Spray must not run into the spindle's bearing, and the spindle must not slide forward when the line goes slack. One collar, fixed to the spindle, does both.

Distances run aft from the housing's flat end face. The bearing bush sticks out 10 mm, 12.8 mm across, and stands still. The spindle is 9.95 mm, with a 3.1 mm cross hole at 14 mm for holding the collar. The tow eye's shank, 18 mm across, begins at 24.5 mm. Allow the spindle about 0.3 mm of end float against the housing. The diameter may go up to 29 mm.

The line's pull does not pass through this part; it only stops the spindle and eye from sliding. It turns at up to 270 rpm in salt spray, next to oil. The register sells 600 a year.

I turn the sleeve from free-cutting brass bar and cross drill it in a jig. It is 23.9 mm long, so it leaves 0.3 mm to the housing and 0.3 mm to the eye's shank.

The front is counterbored 14 mm wide and 10.3 mm deep. It covers the bush for 9.7 mm without touching: 0.6 mm all round and 0.6 mm at the end. Spray would have to creep aft along a turning wall to reach the oiled bore.

The rear is bored 10 mm to sit on the spindle. A 3.1 mm hole, 10.2 mm from the rear end, matches the one in the spindle and takes a 3 mm brass rivet.

The outside is 17.5 mm, just under the eye's shank. That leaves a 1.75 mm wall round the counterbore, plenty for a part that carries no pull.

CAD program (CadQuery, mm):

```python
"""Sleeve, with its rear end at Z = 0 and Z running forward, to the counterbored front.

The negative places below are measured forward from a plane 55.5 mm ahead of the housing's end face.
"""

import cadquery as cq

END_PLAY = 0.3
RIVET_HOLE = 3.1
HOUSING_END = -55.5
SPINDLE_D = 10
BUSH_END = -65.5
SLEEVE_BORE = 14
SLEEVE_D, SEAM_Y, RIVET_Y = 17.5, -80, -69.5

SLEEVE_Y = SEAM_Y + END_PLAY
SLEEVE_L, SLEEVE_RECESS = HOUSING_END - END_PLAY - SLEEVE_Y, HOUSING_END - BUSH_END + 0.3

sleeve = (
    cq.Workplane("XY")
    .circle(SLEEVE_D / 2)
    .extrude(SLEEVE_L)
    .faces("|Z")
    .edges()
    .chamfer(0.4)
    .faces(">Z")
    .workplane()
    .cboreHole(SPINDLE_D, SLEEVE_BORE, SLEEVE_RECESS)
)

rivet_hole = (
    cq.Workplane("XZ", origin=(0, 0, RIVET_Y - SLEEVE_Y))
    .circle(RIVET_HOLE / 2)
    .extrude(SLEEVE_D, both=True)
)

result = sleeve.cut(rivet_hole)
```
